The steadying hand holds a pod-door opener by this handle. Datum: an axis on the housing's back face; x points down in use, y backward, z along the housing.

- The housing has M4 threads at x -4 and -22, z ±16.5, and 6 mm locating pins at x 6, z ±16.5, standing 6.75 mm out. It ends at x 16.5 and -33.5.
- The part closes an 18 mm opening on the axis.
- Hand load: 180 N along z, at x 52, y 82, together with a 50 N pull backward.
- The tool is also set down on this handle's end and the lower edge of the door it carries, at x 153, y -25. The door should lean back 20 to 40 degrees.
- Stay within x 105 and y 125.
- Gloved hands; wiped with isopropanol; light.
- Screws must be reachable from behind.
- 200 a year.

Light weight and isopropanol point to polypropylene, and at 200 a year it is milled from sheet, handle and foot in one piece.

The foot is 44 x 40 x 9 mm. The sideways load tips it about one edge with 180 x 82 = 14.8 N m, so each far screw pulls about 190 N. The backward pull acts beyond the foot's edge and adds about 80 N to the far screw nearer the handle. Under a 9 mm washer those 270 N are 5.7 MPa. The twist of 9.4 N m goes to the two pins: 284 N each over 6 x 6.75 mm, or 7 MPa. The neck is 20 mm thick, which leaves the screws free on both sides for a key from behind.

The handle is 20 x 27 mm with 5 mm edge radii and a groove for the forefinger. Raked 40 degrees, it reaches x 86 and y 112. Set down, it rests on the lower corner of its end, at about x 85 and y 99. A line from there to the door's lower edge makes the door lean back by about 29 degrees.

The part in OpenSCAD (millimetres):

```openscad
// Fixed grip.

$fn = 96;

FLANK = 3;
STOP_D = 6;
STOP_X = 16.5;
STOP_Y = FLANK + STOP_D / 2;
STOP_IN_PAD = 7;
PAD_W = 44;
PAD_T = 9;
PAD_R = 5;
PAD_LOW = -28;
PAD_ROWS = [-4, -22];
FOOT_TOP = 12;
PAD_HOLE = 4.5;
FOOT_R = 1.5;
RUN_OUT = 19;
PILOT_R = 3;
GRIP_T = 20;
GRIP_NECK = 20;
GRIP_EDGE_R = 5;
RAKE = 40;
HEEL_Y = 48;
HEEL_R = 20;
BUTT_X = 69;
TOE_X = 89;
END_R = 6;
NOSE_X = 30;
NOSE_Y = 46;
NOSE_R = 7;
GROOVE_Y = 49;
GROOVE_R = 9;
STOPS = [for (x = [-STOP_X, STOP_X]) [x, STOP_Y]];
PAD_SCREWS = [for (x = [-STOP_X, STOP_X], y = PAD_ROWS) [x, y]];

eps = 0.01;
overlap = 1;  // of the handle's neck into the foot
edge_steps = 16;  // facets across a rounded edge

// The arc of radius r at corner p between a and b, moved inwards by inset
function corner_arc(a, p, b, r, inset) =
    let (
        u = (p - a) / norm(p - a),
        v = (b - p) / norm(b - p),
        heading = atan2(u.y, u.x),
        turn = atan2(u.x * v.y - u.y * v.x, u * v),
        bend = sign(turn) * r,
        centre = p - u * r * tan(abs(turn) / 2) + bend * [-u.y, u.x],
        steps = ceil($fn * abs(turn) / 360)
    )
    [for (i = [0:steps])
        let (h = heading + turn * i / steps)
        centre + (bend - inset) * [sin(h), -cos(h)]];

// A straight neck, a groove for the forefinger and a raked handle whose end props the door.
function grip_outline(inset) =
    let (
        half = GRIP_NECK / 2,
        slope = tan(RAKE),
        root = RUN_OUT - overlap,
        points = [
            [half, root],
            [half, GROOVE_Y],
            [NOSE_X, NOSE_Y],
            [TOE_X, NOSE_Y + (TOE_X - NOSE_X) * slope],
            [BUTT_X, HEEL_Y + (BUTT_X + half) * slope],
            [-half, HEEL_Y],
            [-half, root]
        ],
        radii = [0, GROOVE_R, NOSE_R, END_R, END_R, HEEL_R]
    )
    [
        [half - inset, root],
        for (i = [1:5])
            each corner_arc(points[i - 1], points[i], points[i + 1], radii[i], inset),
        [inset - half, root]
    ];

module grip() {
    flat = GRIP_T / 2 - GRIP_EDGE_R;
    // [height, inset] of each ring, from the lower face to the upper one
    levels = [
        for (i = [-edge_steps:0])
            let (a = 90 * i / edge_steps)
            [-flat + GRIP_EDGE_R * sin(a), GRIP_EDGE_R * (1 - cos(a))],
        for (i = [0:edge_steps])
            let (a = 90 * i / edge_steps)
            [flat + GRIP_EDGE_R * sin(a), GRIP_EDGE_R * (1 - cos(a))]
    ];
    n = len(grip_outline(0));
    last = len(levels) - 1;
    polyhedron(
        points = [for (l = levels) for (p = grip_outline(l[1])) [p.x, p.y, l[0]]],
        faces = [
            [for (i = [0:n - 1]) i],
            [for (i = [n - 1:-1:0]) last * n + i],
            for (k = [0:last - 1], i = [0:n - 1])
                let (j = (i + 1) % n)
                each [
                    [k * n + i, (k + 1) * n + i, (k + 1) * n + j],
                    [k * n + i, (k + 1) * n + j, k * n + j]
                ]
        ],
        convexity = 6
    );
}

module rounded_rectangle(w, h, r) {
    offset(r = r) square([w - 2 * r, h - 2 * r], center = true);
}

module foot() {
    difference() {
        translate([(PAD_LOW + FOOT_TOP) / 2, RUN_OUT, 0])
            rotate([90, 0, 0])
                linear_extrude(RUN_OUT)
                    rounded_rectangle(FOOT_TOP - PAD_LOW, PAD_W, PAD_R);
        for (side = [-1, 1]) {
            translate([side * (GRIP_NECK + PAD_W) / 2, PAD_T + PAD_W / 2, 0])
                linear_extrude(2 * PAD_W, center = true)
                    rounded_rectangle(PAD_W, PAD_W, GROOVE_R);
            translate([0, PAD_T + PAD_W / 2, side * (GRIP_T + PAD_W) / 2])
                rotate([90, 0, 90])
                    linear_extrude(2 * PAD_W, center = true)
                        rounded_rectangle(PAD_W, PAD_W, FOOT_R);
        }
    }
}

// The end of an edge's rounding at the foot
module run_out() {
    r = PILOT_R + GRIP_EDGE_R;
    rotate_extrude()
        polygon([
            [0, -GRIP_EDGE_R],
            for (i = [0:edge_steps])
                let (a = 90 * i / edge_steps)
                [r - GRIP_EDGE_R * cos(a), GRIP_EDGE_R * (sin(a) - 1)],
            [r, eps],
            [0, eps]
        ]);
}

// A foot wider than the handle, on four screws and the two locating pins
difference() {
    foot();
    for (turn = [0, 180], side = [-1, 1])
        rotate([0, turn, 0])
            translate([side * (GRIP_NECK / 2 + PILOT_R), RUN_OUT, GRIP_T / 2])
                run_out();
    for (p = PAD_SCREWS)
        translate([p.y, -eps, p.x])
            rotate([-90, 0, 0])
                cylinder(d = PAD_HOLE, h = PAD_T + 2 * eps);
    for (p = STOPS)
        translate([p.y, -eps, p.x])
            rotate([-90, 0, 0])
                cylinder(d = STOP_D, h = STOP_IN_PAD + eps);
}
grip();
```
